Please design the shelf for the flight electronics under a drone's dome. Take its centre as datum, nose toward −y.

It stands on four M3 standoffs at radius 83, at 30°, 150°, 210° and 330° from +x. On it sit a flight controller, 46 × 68 mm, in the middle; two satellite receivers, 48 mm across, at x ±62; and a compass mast, held from below by 2.9 mm tapping screws at x ±30. The first three stand on foam pads 34 mm square. A radio at y = 62 has four M3 threads in its base, at x ±15 and 13 mm before and behind its middle. It gives off 4 W, which must reach the standoffs.

Three cables come up from below to the controller's front end, and one to the radio from about x −33, y 44. The dome's inside is at radius 109. Total load is under 0.5 kg. The space is dry but warm. We build 100 a year.

The radio's heat decides the material: a plastic shelf would trap 4 W, while aluminium leads it to the standoffs. A flat disc of 2 mm 5052, laser-cut, needs no tooling and no bends.

The receivers reach out to 62 + 24 = 86 mm, so I make the radius 90 mm. That carries them fully, leaves 5.3 mm of metal outside the standoff holes, and stays 19 mm clear of the dome. All screw holes are 3.4 mm, which clears M3 and the mast's 2.9 mm screws.

A 44 × 26 mm slot at y = −62 passes the controller's three cables just ahead of its sockets. Four 26 mm holes lie between the units at radius 52, and the radio's cable comes up through the rear one on the −x side. The pads keep unbroken metal under them.

CAD program (OpenSCAD, mm):

```openscad
// Deck.

$fn = 256;

CLEAR_3 = 3.4;
DECK_R = 90;
DECK_T = 2;
DECK_POST_R = 83;
DECK_POSTS = [30, 150, 210, 330];
RADIO_Y = 62;
RADIO_SCREWS = [for (x = [-15, 15], y = [-13, 13]) [x, y]];
MAST_X = 30;

DECK_WAYS = [52, 128, 232, 308];
DECK_WAY_R = 52;

function polar(r, degrees) = [r * cos(degrees), r * sin(degrees)];

module slot(length, width) {
    hull()
        for (side = [-1, 1])
            translate([side * (length - width) / 2, 0])
                circle(d = width);
}

module deck() {
    linear_extrude(DECK_T)
        difference() {
            circle(DECK_R);

            for (p = concat(
                [for (a = DECK_POSTS) polar(DECK_POST_R, a)],
                [[-MAST_X, 0], [MAST_X, 0]],
                [for (s = RADIO_SCREWS) [s[0], RADIO_Y + s[1]]]
            ))
                translate(p)
                    circle(d = CLEAR_3);

            for (a = DECK_WAYS)
                translate(polar(DECK_WAY_R, a))
                    circle(13);

            translate([0, -62])
                slot(44, 26);
        }
}

deck();
```
